This plate closes a welded floor pedestal and carries a painting robot. Positions are from the pedestal's centre, x and y parallel to its sides.

- Four steel walls, 4.76 mm thick, stand under it with their outer faces 364 mm from the centre.
- The robot's levelling plate stands on four M16 studs at x and y of ±284 mm. The studs must hold in this part.
- A connector housing hangs through it: 190 mm in x, 250 in y, corner radius 45, centred on x -228, y -60. Keep 4 mm clear all round.
- An M6 earth screw goes in at x -160, y 344.
- Load: 400 kg from above, and a tipping moment of 3,675 N m in any direction, up to 12,800 in a crash.
- It stands in a solvent spray booth.
- 300 a year.

The studs decide the thickness. Tipped over a diagonal in a crash, one stud presses with 12,800 / 0.80 = 16 kN, plus 1 kN of weight. It stands 75 mm inside the nearest wall. If a strip 100 mm wide carried it from that wall alone, a 19.05 mm plate would see about 210 MPa, still under the yield of S235. The same thickness gives each M16 stud more than one diameter of thread, so no nut is needed underneath.

The outline is a plain 728 mm square, flush with the walls' outer faces and welded to them. The opening follows the housing with 5 mm to spare, so it is 200 × 260 mm with corners of 50. It leaves 36 mm of plate at the nearest edge.

The blank is plasma-cut, which needs no tool and suits this thickness. Then the four stud holes and the earth hole are tapped. Paint follows after welding, with the five threads plugged and a disc of 16 mm masked over the earth hole. The earth lead must lie on bare steel, or the pedestal could charge up and spark in the solvent vapour.

The part in OpenSCAD (millimetres):

```openscad
// Pedestal top.

$fn = 96;

PEDESTAL_W = 728;
PLATE_T = 19.05;
STUD_PITCH = 568;
POT_AT = [-228, -60];
POT_W = 190;
POT_L = 250;
POT_R = 45;
eps = 0.01;

function corners(w, h) =
    [for (c = [[1, 1], [-1, 1], [-1, -1], [1, -1]]) [c[0] * w / 2, c[1] * h / 2]];

TOP_EARTH = [-160, 344];

module drilled(places, d, depth) {
    for (p = places)
        translate([p[0], p[1], -eps])
            cylinder(d = d, h = depth + 2 * eps);
}

module pot_outline(inset) {
    offset(r = POT_R - inset)
        square([POT_W - 2 * POT_R, POT_L - 2 * POT_R], center = true);
}

difference() {
    translate([-PEDESTAL_W / 2, -PEDESTAL_W / 2, 0])
        cube([PEDESTAL_W, PEDESTAL_W, PLATE_T]);
    translate([POT_AT[0], POT_AT[1], -eps])
        linear_extrude(height = PLATE_T + 2 * eps)
            pot_outline(-5);
    drilled(corners(STUD_PITCH, STUD_PITCH), 16, PLATE_T);
    drilled([TOP_EARTH], 6, PLATE_T);
}
```
